Inside a bench grinder a run capacitor, 30 mm in diameter, 55 long and 45 g, lies on its side on a steel plate. Below it is a foam pad, 4 mm thick and 16 wide, that should be squeezed by about a third. Design what holds the capacitor down against vibration and against the tug of its leads. The plate has two holes for M4 screws with 8 mm heads, 23 mm to each side of the capacitor's axis. Assemblers fit 50,000 a year, by hand, before the plate goes into the machine.

A bent strip of galvanised steel, 0.8 mm thick and 14 wide, does this with two screws. It is cut in a compound die and formed over a mandrel on a multi-slide, which makes all four bends in one cycle.

The arch is 32.6 mm high inside. The 30 mm capacitor therefore sits 2.6 mm above the plate and squeezes the 4 mm foam by 1.4 mm, about a third. That spring keeps it quiet without crushing the can. The legs stand 29.6 mm apart, so they pinch it by 0.2 mm a side and stop it sliding endways. The upper corners have a 14 mm inside radius, close to the can's own 15 mm. Each foot is flat for 12 mm, which keeps the screw head 2.6 mm clear of the bend.

CAD program (CadQuery, mm):

```python
"""Capacitor strap."""

import cadquery as cq

CLEAR_M4 = 4.5
CAP_D = 30
PAD_GAP = 2.6
STRAP_T, STRAP_W, STRAP_PITCH, STRAP_FOOT, STRAP_PINCH = 0.8, 14, 46, 12, 0.2

STRAP_GAP, STRAP_R = CAP_D - 2 * STRAP_PINCH, CAP_D / 2 - 1
STRAP_LEG = PAD_GAP + CAP_D - STRAP_R - 2 * STRAP_T
STRAP_TOP = STRAP_GAP - 2 * STRAP_R

# Outside radii of the foot bends and the top bends
FOOT_RO, TOP_RO = 2 * STRAP_T, STRAP_R + STRAP_T

strap = (
    cq.Workplane("YZ")
    # Underside of the feet and inside of the loop
    .moveTo(-STRAP_GAP / 2 - 2 * STRAP_T - STRAP_FOOT, 0)
    .hLine(STRAP_FOOT)
    .tangentArcPoint((FOOT_RO, FOOT_RO))
    .vLine(STRAP_LEG)
    .tangentArcPoint((STRAP_R, STRAP_R))
    .hLine(STRAP_TOP)
    .tangentArcPoint((STRAP_R, -STRAP_R))
    .vLine(-STRAP_LEG)
    .tangentArcPoint((FOOT_RO, -FOOT_RO))
    .hLine(STRAP_FOOT)
    # Back over the outside
    .vLine(STRAP_T)
    .hLine(-STRAP_FOOT)
    .tangentArcPoint((-STRAP_T, STRAP_T))
    .vLine(STRAP_LEG)
    .tangentArcPoint((-TOP_RO, TOP_RO))
    .hLine(-STRAP_TOP)
    .tangentArcPoint((-TOP_RO, -TOP_RO))
    .vLine(-STRAP_LEG)
    .tangentArcPoint((-STRAP_T, -STRAP_T))
    .hLine(-STRAP_FOOT)
    .close()
    .extrude(STRAP_W / 2, both=True)
)

holes = (
    cq.Workplane("XY")
    .rarray(1, STRAP_PITCH, 1, 2)
    .circle(CLEAR_M4 / 2)
    .extrude(1, both=True)
)

result = strap.cut(holes)
```
